This piece sits on the end of a robot arm's link and houses the lock of the swivel joint above. One per robot, 10 a year.

Datum: swivel axis, z = 0 on the link's top face. The link has a centring recess 78 mm across and 2.3 mm deep, and four M4 screws go down into it at radius 44, at 25°, 135°, 225° and 315°. A bearing below needs room 69 mm across up to z 1.5. A steel spindle 48 mm across turns inside. The turning post above has its flat face at z 24, with a curved slot for a 5 mm stop pin at radius 44, 0°.

The lock is a band 5 mm thick and 16 mm high round the spindle. Its tab, 11.84 mm wide with 1 mm corners, reaches radius 37. Opposite, at 66°, a wedge 29.84 mm wide, its back corners rounded to 4.5 mm, backs out to radius 39.9, pushed by an M8 lever at z 13 with 2,300 N. A 150 N push on the robot's head asks 67 N m of it.

The ring must centre on the link, hold the band against turning and take the lever's thrust. Most of it is round, so I turn it from 6061 and mill the pockets afterwards.

It is 98 mm across with its top at z 23, which leaves 1 mm under the turning post. A 2 mm spigot centres it. The 60 mm bore clears the band by 1 mm all round, and a relief below clears the bearing.

Two pockets, 15.4 mm deep, open from the top, so band and wedge drop in. The 12 mm pocket holds the tab: 67 N m at about 33 mm is 2.0 kN on its side. The 30 mm pocket guides the wedge. Behind it 9 mm of wall remain for the M8 thread. Taking half the thread's cylinder, 2,300 / (0.5 x π x 8 x 9) is 20 MPa in shear.

The M4 heads are sunk 5 mm so that the post can pass. The stop pin is pressed into a reamed hole 13 mm deep.

The model, in build123d:

```python
"""Wrist ring. Heights here are above the floor: the brief's z = 0 is OUTER_TOP, at 1218."""

from math import acos, cos, radians, sin, tan
from build123d import *

def polar(r, angle, *z):
    return (r * cos(radians(angle)), r * sin(radians(angle)), *z)


def both(size):
    return (-size, size)


def level(points, z):
    return [(x, y, z) for x, y in points]


def oblong(u0, u1, v0, v1, r=0):
    return [(u0, v0, r), (u1, v0, r), (u1, v1, r), (u0, v1, r)]


Z = Vector(0, 0, 1)
ADD = Mode.ADD
CUT = Mode.SUBTRACT
XY = Plane.XY
XZ = Plane.XZ
CLEAR = {2: 2.4, 3: 3.4, 4: 4.5, 5: 5.5, 6: 6.6, 8: 9, 12: 13}
COUNTERBORE = {2: 4.2, 3: 6, 4: 7.5, 5: 9.5, 6: 11, 8: 14}
PRESS = 0.02  # interference of a pressed shaft
SWIVEL_PIN = 5
SWIVEL_HOLE = SWIVEL_PIN - PRESS
B32008 = (40, 68, 19, 54)
OUTER_TOP = 1218
SPINDLE_NECK = 48
STOP_R = 44
LINK_BOLTS, RING_BOLTS = ([polar(44, a) for a in angles] for angles in ((45, 135, 200, 315), (25, 135, 225, 315)))  # clear of the locks
RING_D = 98
RING_TOP = 1241
RING_SPIGOT = (78, 2)
WRIST_LOCK = (66, 1231, SPINDLE_NECK / 2)
BAND_T = 5
BAND_H = 16
BAND_TAB = (12, 13)
WEDGE_W = 30
WEDGE_BACK = 15.5
WEDGE_LIFT = 0.4
LOCK_ROOM = BAND_H + 0.4
WRIST_Z = RING_TOP + 1


def aim(point, way=Z, across=None):
    """The place that puts a piece's origin at point and its z along way."""
    return Plane(origin=point, z_dir=way, x_dir=across).location


def corner(before, at, after):
    """Start, middle and end of the arc that rounds the corner at (u, v, radius)."""
    p = Vector(at[:2])
    if len(at) < 3 or not at[2]:
        return [p]
    a, b = (Vector(before[:2]) - p).normalized(), (Vector(after[:2]) - p).normalized()
    half = acos(a.dot(b)) / 2
    return [p + a * (at[2] / tan(half)), p + (a + b).normalized() * (at[2] / sin(half) - at[2]), p + b * (at[2] / tan(half))]


def outline(points):
    """A face through corners (u, v) or (u, v, radius)."""
    turns = [corner(points[k - 1], p, points[(k + 1) % len(points)]) for k, p in enumerate(points)]
    edges = []
    for last, turn in zip(turns[-1:] + turns, turns):
        if (turn[0] - last[-1]).length > 1e-6:
            edges.append(Edge.make_line(last[-1], turn[0]))
        if len(turn) == 3:
            edges.append(Edge.make_three_point_arc(*turn))
    face = Face(Wire(edges))
    return face if face.normal_at().Z > 0 else -face


def prism(points, start, end, plane=XY, mode=ADD):
    """An outline on a plane, extruded from start to end along the plane's normal."""
    face = outline(points) if isinstance(points, list) else points
    extrude(plane.offset(start) * face, amount=end - start, dir=plane.z_dir, mode=mode)


def rods(d, starts, way, length, mode=ADD):
    with Locations(*[aim(p, way) for p in starts]):
        Cylinder(d / 2, length, align=(Align.CENTER, Align.CENTER, Align.MIN), mode=mode)


def holes(d, mouths, way, depth):
    rods(d, mouths, way, depth, CUT)


def sunk_holes(m, mouths, way, depth, sink):
    """Clearance holes for cap screws, counterbored sink deep."""
    holes(CLEAR[m], mouths, way, depth)
    holes(COUNTERBORE[m], mouths, way, sink)


def turned(profile, mode=ADD, at=Location()):
    """A section of (radius, z) corners, revolved about z."""
    revolve(at * (XZ * outline(profile)), Axis.Z.located(at), mode=mode)


def stepped(start, steps, bore=0, lead=0.3, mode=ADD, at=Location()):
    """A shaft from z = start through steps of (diameter, end), with a lead-in chamfer at both ends."""
    profile, z = [], start
    for d, end in steps:
        profile += [(d / 2, z), (d / 2, end)]
        z = end
    if lead:
        (r0, _), (r1, _) = profile[0], profile[-1]
        profile = [(r0 - lead, start), (r0, start + lead), *profile[1:-1], (r1, z - lead), (r1 - lead, z)]
    turned([(bore / 2, start), *profile, (bore / 2, z)], mode, at)


def lock_pockets(angle, z, r, start, end):
    """Guide the lock shoe and anchor the band's tab; the lever's thread is behind the shoe."""
    toward, back, (width, length) = XY.rotated((0, 0, angle)), r + WEDGE_BACK + WEDGE_LIFT, BAND_TAB
    prism(oblong(0, back, *both(WEDGE_W / 2), 4.4), start, end, toward, CUT)
    prism(oblong(-r - length - 3, 0, *both(width / 2), 4.4), start, end, toward, CUT)
    holes(8, [polar(back, angle, z)], toward.x_dir, 15)


with BuildPart() as p:
    stepped(OUTER_TOP - RING_SPIGOT[1], [(RING_SPIGOT[0] - 0.2, OUTER_TOP), (RING_D, RING_TOP)], 2 * (WRIST_LOCK[2] + BAND_T + 1), 0.5)
    holes(B32008[1] + 1, [(0, 0, OUTER_TOP + 1.5)], -Z, 5)  # clears the bearing's cage
    sunk_holes(4, level(RING_BOLTS, RING_TOP), -Z, 30, 5)
    holes(SWIVEL_HOLE, [(STOP_R, 0, RING_TOP)], -Z, 13)
    lock_pockets(*WRIST_LOCK, WRIST_Z - LOCK_ROOM, RING_TOP)

result = p.part
```
